This is the underside of a vacuum gripper that lifts cartons of up to 40 kg.

Above it sits the gripper's body, 440 × 334 mm, with a thin gasket between. The body is open below in four chambers, parted by a 10 mm rim and a cross of 8 mm ribs. The chambers' corners are rounded to 28 mm, which leaves a hub in the middle for the post that carries the gripper. Twelve M4 screws come down through the body. Measured from the centre they lie at x = 0, ±107.5 and ±215 with y = ±162, and at x = ±215 with y = 0.

Below, a foam pad is bonded on. It has 96 holes, at x = ±30 to ±190 and y = ±30 to ±126, 32 mm apart. Each needs a press-in valve, 6 mm across and 8 mm long, whose collar stays underneath.

The vacuum reaches 0.75 bar, and the pad must stay flat. Every gram here costs the arm payload. Yearly need: 200.

Low mass and a flat underside point to a pocketed plate. I mill it from 6061-T6, both sides; 200 a year would not pay for a casting tool and its machining.

The plate is 17 mm thick. Four pockets, 13.5 mm deep, follow the body's chambers, so the rim and ribs meet the gasket on matching lands. The pockets also make room for the valves, which stand 4.5 mm above the remaining 3.5 mm floor. Their holes are 0.02 mm under size for the press fit.

Each floor panel is 206 × 153 mm. Taken as clamped at its edges, 0.075 MPa gives about 60 MPa at the middle of the long sides, 26 mm clear of the nearest holes. The panel bows by about 0.3 mm, which the foam takes up.

The twelve M4 threads are blind, 11 mm deep, so they do not leak into the foam.

The part in build123d (millimetres):

```python
"""Gripper floor. Its top is z = 0. Each hole of the pad has a valve that shuts when no carton covers it."""

import math
from types import SimpleNamespace
from build123d import *

PITCH = {3: 0.5, 4: 0.7, 5: 0.8, 6: 1, 8: 1.25, 10: 1.5, 12: 1.75, 16: 2}
TAP_DRILL = {3: 2.5, 4: 3.3, 5: 4.2, 6: 5, 8: 6.8, 10: 8.5, 12: 10.2, 16: 14}
DRILL_POINT = 140  # degrees
DOWEL_FIT = 0.02  # off the diameter of each valve's hole, for the press fit
GRIP = SimpleNamespace(length=440, width=334, body_h=37, floor_h=17, corner=2, foam_t=25, foam_in=4,
                       pitch=32, holes=(6, 4), first=(30, 30), foam_hole=18,
                       rim=10, rib=8, screw_m=4, head_depth=5, thread=11, skin=5, floor_t=3.5, pocket_r=28, valve=(6, 8, 2), pass_w=16, pass_depth=8,
                       ejector=(-140, -88), ejector_size=(92, 60, 39), port_d=20, ejector_screws=76, fitting=(26, 12, 18))
GRIP_SCREWS = [(x * (GRIP.length - GRIP.rim) / 2, y * (GRIP.width - GRIP.rim) / 2)
               for x in (-1, -0.5, 0, 0.5, 1) for y in (-1, 0, 1) if abs(x) == 1 or y]
GRIP_HOLES = [(sx * (GRIP.first[0] + i * GRIP.pitch), sy * (GRIP.first[1] + k * GRIP.pitch))
              for sx in (1, -1) for sy in (1, -1) for i in range(GRIP.holes[0]) for k in range(GRIP.holes[1])]
CHAMBER = ((GRIP.length - GRIP.rib) / 2 - GRIP.rim, (GRIP.width - GRIP.rib) / 2 - GRIP.rim)
CHAMBERS = [(sx * (GRIP.rib + CHAMBER[0]) / 2, sy * (GRIP.rib + CHAMBER[1]) / 2) for sx in (1, -1) for sy in (1, -1)]


class SteppedHole(BasePartObject):
    """A hole down from z = 0 through (diameter, depth) steps; it may end in the drill's point."""

    def __init__(self, *steps, point=False, above=0.0, lead=0.0):
        r, z = steps[0][0] / 2, -lead
        half = [(0, above), (r + lead, above)] + ([(r + lead, 0)] if above and lead else []) + ([(r, z)] if lead else [])
        for k, (d, depth) in enumerate(steps):
            half += ([(d / 2, z)] if k else []) + [(d / 2, -depth)]
            r, z = d / 2, -depth
        half.append((0, z - point * r / math.tan(math.radians(DRILL_POINT / 2))))
        super().__init__(Solid.revolve(Face(Wire.make_polygon([(a, 0, b) for a, b in half])), 360, Axis.Z), mode=Mode.SUBTRACT)


def tapped_hole(m, depth, above=0.0):
    """A blind thread, drilled three pitches deeper."""
    SteppedHole((m, depth), (TAP_DRILL[m], depth + 3 * PITCH[m]), point=True, above=above)


def chambers():
    """Four vacuum chambers between a cross of ribs; their round corners leave a hub for the post."""
    with BuildSketch() as plan:
        with Locations(*CHAMBERS):
            RectangleRounded(*CHAMBER, GRIP.pocket_r)
    return plan.sketch


g = GRIP
with BuildPart() as part:
    with BuildSketch():
        RectangleRounded(g.length, g.width, g.corner)
    extrude(amount=-g.floor_h)
    extrude(chambers(), amount=g.floor_t - g.floor_h, mode=Mode.SUBTRACT)
    with Locations(*GRIP_HOLES):
        Hole((g.valve[0] - DOWEL_FIT) / 2)
    with Locations(*GRIP_SCREWS):
        tapped_hole(g.screw_m, g.thread)

result = part.part
```
